When a cutter pulls upward on our rotary table, something under the head must stop the platen lifting. That is this part. It lies between the head's lower face and a cap screwed to the spindle's end.

Take the head's lower face as datum. It is scraped iron, flat from 110 to 138 mm diameter. The spindle, 99.98 mm across, comes through and ends about 6 mm below, varying a little from table to table. The cap is soft steel, 133 mm across, and sits tight against the spindle's end. We want 0.05 mm of lift on every machine.

A 2.5 kN pull at the platen's edge tips it about the far side of its bearing ring and loads you with 2.5 × 398 / 198 = 5 kN. The platen turns slowly, by hand, without limit. Oil arrives at the inner edge of the iron face and should stay in the joint. Build rate is 40 a year.

Lift is set by one thickness, so I put it in a separate plain ring that is easy to grind. It is nominally 6 mm thick, and the program shows it so. Grinding can't make up for a spindle that projects more than 6.05 mm, so the ring must come to assembly at 6.3 mm. There the spindle's projection is measured, and the ring is ground on its plain face to leave 0.05 mm.

It is parted from 16MnCr5 tube, case-hardened, and ground in the bore and on both faces. A hard, smooth ring runs well on scraped iron, and it keeps the soft cap from wearing.

The bore is 100 mm, a close slide on the spindle. The outside is 133 mm, the same as the cap, which supports it right across. It meets the iron between 110 and 132 mm, about 4,000 mm² without the oil grooves, so 5 kN presses with 1.2 N/mm².

Six radial grooves, 0.6 mm deep, are milled in the face towards the head. They start at the bore, pick up the oil at the iron's inner edge and carry it outward. They stop 3 mm short of the rim, so the oil isn't simply let out.

The part in build123d (millimetres):

```python
"""Thrust ring. Ground at assembly to set the platen's lift.

z = 0 is its face on the cap; the grooved face, at z = THRUST_RING_T, is towards the head."""

from build123d import *

OIL_WAY_D = 4
SPINDLE_D = 100
CAP_D = 133
THRUST_RING_T = 6
THRUST_GROOVES, THRUST_GROOVE_R, THRUST_GROOVE_DEPTH = 6, (46, 62), 0.6


def turn(*corners, mode=Mode.ADD):
    """Revolves a section of (radius, z) or (radius, z, corner radius) about z."""
    revolve(Plane.XZ * outline(*corners), Axis.Z, mode=mode)


def outline(*corners):
    """A face through (u, v) or (u, v, corner radius)."""
    with BuildSketch(mode=Mode.PRIVATE) as sketch:
        with BuildLine():
            Polyline([c[:2] for c in corners], close=True)
        make_face()
        for c in corners:
            if len(c) == 3:
                fillet(sketch.vertices().sort_by_distance((*c[:2], 0))[0], c[2])
    return sketch.sketch


def ring(outer, inner, z0, z1, edge=0.5):
    """A turned ring or, with no bore, a rod; its outer edges are broken."""
    r = outer / 2
    turn((inner / 2, z0), (r - edge, z0), (r, z0 + edge), (r, z1 - edge), (r - edge, z1), (inner / 2, z1))


def bore_through(d, z0, z1, edge=0.5):
    """A bore along z with both mouths broken."""
    r = d / 2
    turn((0, z0), (r + edge, z0), (r, z0 + edge), (r, z1 - edge), (r + edge, z1), (0, z1), mode=Mode.SUBTRACT)


(start, end), r = THRUST_GROOVE_R, OIL_WAY_D / 2
with BuildPart(mode=Mode.PRIVATE) as oil_groove:  # ends short of the rim
    with BuildSketch():
        SlotCenterToCenter(end - start, OIL_WAY_D)
        split(bisect_by=Plane.XZ)
    revolve(axis=Axis.X)
with BuildPart() as washer:
    ring(CAP_D, 0, 0, THRUST_RING_T)
    bore_through(SPINDLE_D, 0, THRUST_RING_T)
    with Locations((0, 0, THRUST_RING_T + r - THRUST_GROOVE_DEPTH)), PolarLocations((start + end) / 2, THRUST_GROOVES):
        add(oil_groove.part, mode=Mode.SUBTRACT)

result = washer.part
```
